- Close the side of a robot's upper arm over a belt drive on one side and a coil of wires on the other. One design should serve both.
- Datum: the elbow axis on the arm's flat, milled cheek. The cheek's edge follows two arcs of 48 mm radius, one about this axis and one about the motor's axis, 175 mm away. The cheek may be tapped along its edge.
- Under it: pulleys and belt up to 21 mm in radius about both axes, and a shaft end 21.5 mm high at the motor. The motor's plate lies on the cheek, centred on the motor's axis: 68 mm square with corners of 10 mm radius, 3 mm thick, and up to 7 mm high at its screws. It slides 1 mm each way along the cheek to tension the belt.
- It may stand 30 mm out from the cheek at most, and nothing may snag a passing cable.
- A foam gasket under the rim must be held at 1 mm.
- Coolant, chips and knocks from workpieces; IP67.
- 12,000 a year, two for each arm.

This is a thin, domed shell needed 12,000 times a year, which suits die casting. In A380 the wall can be 2.5 mm, and metal takes knocks that would crack a plastic hood.

The rim follows the cheek: 271 mm long and 96 mm wide. An upright skirt of 7.5 mm, with draft, rounds over into a narrower crown, so cables slide off. The cover is 25.5 mm high and stands 26.5 mm out with its gasket. Inside, the roof lies 24 mm above the cheek, 2.5 mm over the shaft's end.

Six M4 screws sit in sunk pockets, inside bosses that run up to the dome. Under each boss a foot stands 1 mm below the rim and bears on the casting. The screws clamp metal, and the foam is always squeezed alike. Feet and rim are milled in one set-up, which keeps that 1 mm true.

The shape is symmetrical about its long axis, so the same casting fits left and right. Paint finishes it.

The part in FreeCAD (millimetres):

```python
"""Upper arm cover. The elbow axis is z, and x runs to the motor's axis. The rim lies at z = 0, 1 mm above the cheek; the feet reach down to it."""

import math

import FreeCAD as App
import Part
from FreeCAD import Vector

CLEAR = {2: 2.4, 2.5: 2.9, 3: 3.4, 4: 4.5, 5: 5.5, 6: 6.6, 8: 9, 10: 11}
HEAD = {2: 3.8, 2.5: 4.5, 3: 5.5, 4: 7, 5: 8.5, 6: 10, 8: 13}  # ISO 4762


def polar(r, angle, at=(0, 0)):
    return at[0] + r * math.cos(math.radians(angle)), at[1] + r * math.sin(math.radians(angle))


def hull(circles, z=0):
    """The outline round circles (x, y, r) that are listed anticlockwise."""
    normals = [math.degrees(math.atan2(b[1] - a[1], b[0] - a[0]) - math.acos((a[2] - b[2]) / math.hypot(b[0] - a[0], b[1] - a[1])))
               for a, b in zip(circles, circles[1:] + circles[:1])]
    edges = []
    for k, (x, y, r) in enumerate(circles):
        start, sweep = normals[k - 1], (normals[k] - normals[k - 1]) % 360
        nx, ny, nr = circles[(k + 1) % len(circles)]
        arc = [Vector(*polar(r, start + sweep * t, (x, y)), z) for t in (0, 0.5, 1)]
        edges += [Part.Arc(*arc).toShape(),
                  Part.LineSegment(arc[2], Vector(*polar(nr, normals[k], (nx, ny)), z)).toShape()]
    return Part.Wire(edges)


BELT_TEETH, PULLEY_TEETH, PITCH = 94, 24, 5  # J3, 5GT belt; both pulleys are alike

GASKET = 1  # the gap under the cover's rim, which its feet keep
SHOULDER_CURVE = [(0, 0), (0.16, 0.26), (0.35, 0.52), (0.55, 0.75), (0.77, 0.92), (1, 1)]  # from skirt to crown: share of the way in, and up
ARM_LOBE = 48
ARM_SLOT = (BELT_TEETH - PULLEY_TEETH) * PITCH / 2  # the distance between the axes at which the belt is taut

RIM = [(0, 0, ARM_LOBE), (ARM_SLOT, 0, ARM_LOBE)]
CROWN = [(8, 0, 30), (ARM_SLOT - 2, 0, 30)]
HEIGHT, SKIRT = 25.5, 7.5
SCREWS = [(-42, 0), (0, 42), (0, -42), (ARM_SLOT, 42), (ARM_SLOT, -42), (ARM_SLOT + 42, 0)]
M, SEAT, WALL = 4, 6.5, 2.5


def cover_body(wall=0):
    """A cover's outside or, with a wall, the room under it: a skirt, then a shoulder that rounds into the crown."""
    def outline(share, z):
        circles = [[u + (v - u) * share for u, v in zip((x, y, r - wall - SKIRT / 12), top)] for (x, y, r), top in zip(RIM, CROWN)]
        return hull(circles, z)

    low, high = SKIRT - 0.6 * wall, HEIGHT - wall
    skirt = Part.makeLoft([hull([(x, y, r - wall) for x, y, r in RIM]), outline(0, low)], True, True)
    dome = Part.makeLoft([outline(share, low + (high - low) * rise) for share, rise in SHOULDER_CURVE], True, False, False, 8)
    return skirt.fuse(dome).removeSplitter()


def cover_bosses():
    r = M + 2.5
    return [Part.makeCone(r, r + HEIGHT / 15, HEIGHT, Vector(x, y, 0)) for x, y in SCREWS]


def cover_feet():
    """They bear on the casting, so that the screws clamp metal and the gasket isn't crushed. Feet and rim are milled in one set-up."""
    r, hole = 0.9 * M, CLEAR[M] / 2
    return [Part.makeCylinder(r, GASKET, Vector(x, y, -GASKET)).cut(Part.makeCylinder(hole, GASKET, Vector(x, y, -GASKET)))
            for x, y in SCREWS]


def cover_pockets():
    r, hole = HEAD[M] / 2 + 0.6, CLEAR[M] / 2
    pockets = []
    for x, y in SCREWS:
        pockets += [Part.makeCone(hole, hole + SEAT / 20, SEAT, Vector(x, y, 0)),
                    Part.makeCone(r, r + HEIGHT / 18, HEIGHT + 1 - SEAT, Vector(x, y, SEAT))]
    return pockets


cover_room = cover_body(WALL).cut(cover_bosses())
cover_outside = cover_body().cut(cover_pockets())

cover = cover_outside.fuse(cover_feet()).removeSplitter()
result = cover.cut(cover_room).removeSplitter()
Part.show(result)
```
